One end of a folding wire handle turns in this part, which holds it to the thin, flat steel front of a freezer drawer. The wire is 3 mm thick, level, and straight for 14 mm before it bends away; the part must stay off the bend. A jerk on a frosted drawer pulls the wire away from the front with 50 N. The part may stand out up to 7 mm, must let the handle swing freely at -86 °C, and is washed and autoclaved. The yearly need is 6,000.

A loop over the wire with a flat foot above and below it needs no holes in the drawer front. Spot welding it does need a second electrode behind the front, which reaches in from the open top of the drawer. I form it from 1 mm stainless steel 304, 10 mm wide, which fits on the wire's straight length.

The loop's inside radius is 1.8 mm against the wire's 1.5 mm, so the handle turns freely. The loop stands 4.6 mm off the front. Its flanks slope at 73 degrees and run through bends into the feet.

The strap is 28 mm long, with one spot weld in each foot, 17 mm apart, on flats for the electrodes. Under 50 N each foot takes 25 N. With about 5 mm from flank to weld, that is 125 N·mm on 10 x 1² / 6 = 1.7 mm³, or 75 MPa. The weld pull-out is still to be tested. Rounded ends spare gloves. At 6,000 a year, blanking from coil and forming over a mandrel pays.

The model, in build123d:

```python
"""Strap. Two welded feet and a loop in which an end of the pull turns."""

from math import cos, radians, sin
from build123d import *

STRAP_T = 1
WIRE = 3
SPOT_D, SPOT_DEPTH = 3, 0.1  # electrode dents, drawn on the pieces although they come with welding
STRAP_L = 28
STRAP_W = 10
STRAP_END_R = 4
STRAP_SPOT_PITCH = 17
LOOP_R, LOOP_SLOPE, LOOP_FLANK = WIRE / 2 + 0.3, 73, STRAP_T
SLOPE = radians(LOOP_SLOPE)
PIVOT_OUT = 2 * STRAP_T * (1 - cos(SLOPE)) + LOOP_FLANK * sin(SLOPE) - LOOP_R * cos(SLOPE)

with BuildPart() as strap:
    with BuildSketch(Plane.YZ):
        with BuildLine():
            loop = CenterArc((0, PIVOT_OUT), LOOP_R + STRAP_T / 2, 90, -LOOP_SLOPE)
            flank = PolarLine(loop @ 1, LOOP_FLANK, -LOOP_SLOPE)
            root = JernArc(flank @ 1, flank % 1, 1.5 * STRAP_T, LOOP_SLOPE)
            Line(root @ 1, (STRAP_L / 2, STRAP_T / 2))
        trace(line_width=STRAP_T)
        mirror(about=Plane.YZ)
    extrude(amount=STRAP_W / 2, both=True)
    with BuildSketch():  # rounded ends
        RectangleRounded(STRAP_W, STRAP_L, STRAP_END_R)
    extrude(amount=STRAP_W, mode=Mode.INTERSECT)
    with BuildSketch(Plane.XY.offset(STRAP_T)):
        with GridLocations(0, STRAP_SPOT_PITCH, 1, 2):
            Circle(SPOT_D / 2)
    extrude(amount=-SPOT_DEPTH, mode=Mode.SUBTRACT)

result = strap.part
```
